- Carries one drive wheel's shaft outside a robot mower's plastic tub, and keeps water out.
- Datum: seating face on the tub, 0; distances run outward along the axle, in mm.
- Tub: four screw bosses at 52 x 46 for 4.2 screws; a 48 bore from 1.5 below the datum inward; a gasket 48 x 56, 2 thick, squeezed to 1.5 round it.
- Shaft: two 6902 bearings (15 x 28 x 7) at 14.5 to 21.5 and 26 to 33; a 14 x 30 x 7 seal at 36 to 43.
- A 26 coupling turns inside, out to 13.
- The wheel's skirt, 38 inside, turns round the outer end from 39 outward.
- Wheel load at 62: 50 N upward and 53 N fore or aft.
- Mud, wet grass, hose water. 8,000 a year.

The two wheel loads combine to 73 N. The bearings' middles are 11.5 mm apart and the wheel hangs 44 mm from the inner one, so the outer seat takes 73 x 44 / 11.5 = 279 N. Seats that must hold a press fit under that, outdoors, call for metal. Aluminium A380, die-cast, gives flange, tube and four ribs in one shot; only the seats are turned.

Both bearings sit in 27.98 mm seats against a land of 25.6 to 26 mm bore between them. All three seats, with the seal's 30 mm one, are cut in one chucking, so they run true to each other.

The flange is 66 x 60 mm and 4 mm thick. A 47.6 mm spigot centres it in the tub's bore. The inner end opens to 30 mm and clears the coupling. The tube tapers from 36 to 34.7 mm, which releases it from the die and leaves the wheel's skirt room to turn.

CAD program (CadQuery, mm):

```python
"""Bearing housing. z runs outward along the axle from the mower's centre plane; the seating face, the brief's 0, is at z = 121 (PAD_Y)."""

import math
import cadquery as cq

DRAFT = 0.6  # degrees, on the ribs; the tube and the screw holes have their own
CLEAR = {2.9: 3.2, 3.5: 3.9, 4: 4.5, 4.2: 4.6, 5: 5.5, 6: 6.6}
PAD_Y = 121
PAD_BORE = 48
PAD_HOLES = (52, 46)
BEARING_Y = (135.5, 147)
SEAL_Y = 157
HOUSING_END = 165
BEARING_D, BEARING_WIDE, WHEEL_SEAL_D = 28, 7, 30
BEARING_SEAT = BEARING_D - 0.02  # N7


def tan(degrees):
    return math.tan(math.radians(degrees))


def turned(profile):
    """A profile of (radius, z) points, revolved about z."""
    return cq.Workplane("XZ").polyline(profile).close().revolve(360, (0, 0, 0), (0, 1, 0))


def housing():
    """For two 6902 bearings (15 x 28 x 7) and a 14 x 30 x 7 lip seal."""
    face, (first, second), seat, seal = PAD_Y + 4, BEARING_Y, BEARING_SEAT / 2, WHEEL_SEAL_D / 2
    shoulder = first + BEARING_WIDE
    seats = [(seat, first - 0.05), (seat, shoulder), (12.8, shoulder), (13, second), (seat, second), (seat, SEAL_Y - 1), (seat + 0.4, SEAL_Y), (seal, SEAL_Y), (seal, HOUSING_END - 0.8), (seal + 0.4, HOUSING_END)]

    # flange, tube and spigot
    pad = cq.Sketch().rect(PAD_HOLES[0] + 14, PAD_HOLES[1] + 14).vertices().fillet(7)
    flange = cq.Workplane("XY", origin=(0, 0, PAD_Y)).placeSketch(pad).extrude(face - PAD_Y, taper=2)
    tube = cq.Workplane("XY", origin=(0, 0, face)).circle(36 / 2).extrude(HOUSING_END - face, taper=0.9)
    spigot = turned([(21.2, PAD_Y), (PAD_BORE / 2 - 0.2, PAD_Y), (PAD_BORE / 2 - 0.35, PAD_Y - 3.4), (PAD_BORE / 2 - 0.9, PAD_Y - 4), (21.5, PAD_Y - 4)])

    # ribs in opposite pairs, 2.6 thick at the flange and thinning by the draft
    low, high = face - 1, HOUSING_END - 8
    half_low, half_high = (2.6 / 2 - (z - face) * tan(DRAFT) for z in (low, high))
    side_view = (
        cq.Workplane("XZ")
        .polyline([(-29, low), (29, low), (28.8, face + 1), (16, high), (-16, high), (-28.8, face + 1)])
        .close()
        .extrude(3, both=True)
    )
    ribs = (
        cq.Workplane("YZ")
        .polyline([(-half_low, low), (half_low, low), (half_high, high), (-half_high, high)])
        .close()
        .extrude(30, both=True)
        .intersect(side_view)
    )

    # bearing and seal seats
    bore = turned([(0, PAD_Y), (15, PAD_Y), (seat + 0.4, first - 0.65), *seats, (0, HOUSING_END)])

    # screw holes, widening outward
    holes = (
        cq.Workplane("XY", origin=(0, 0, PAD_Y))
        .rarray(*PAD_HOLES, 2, 2)
        .circle(CLEAR[4.2] / 2)
        .extrude(face - PAD_Y, taper=-3)
    )

    return (
        flange.union(tube)
        .union(spigot)
        .union(ribs)
        .union(ribs.rotate((0, 0, 0), (0, 0, 1), 90))
        .cut(bore)
        .cut(holes)
    )


result = housing()
```
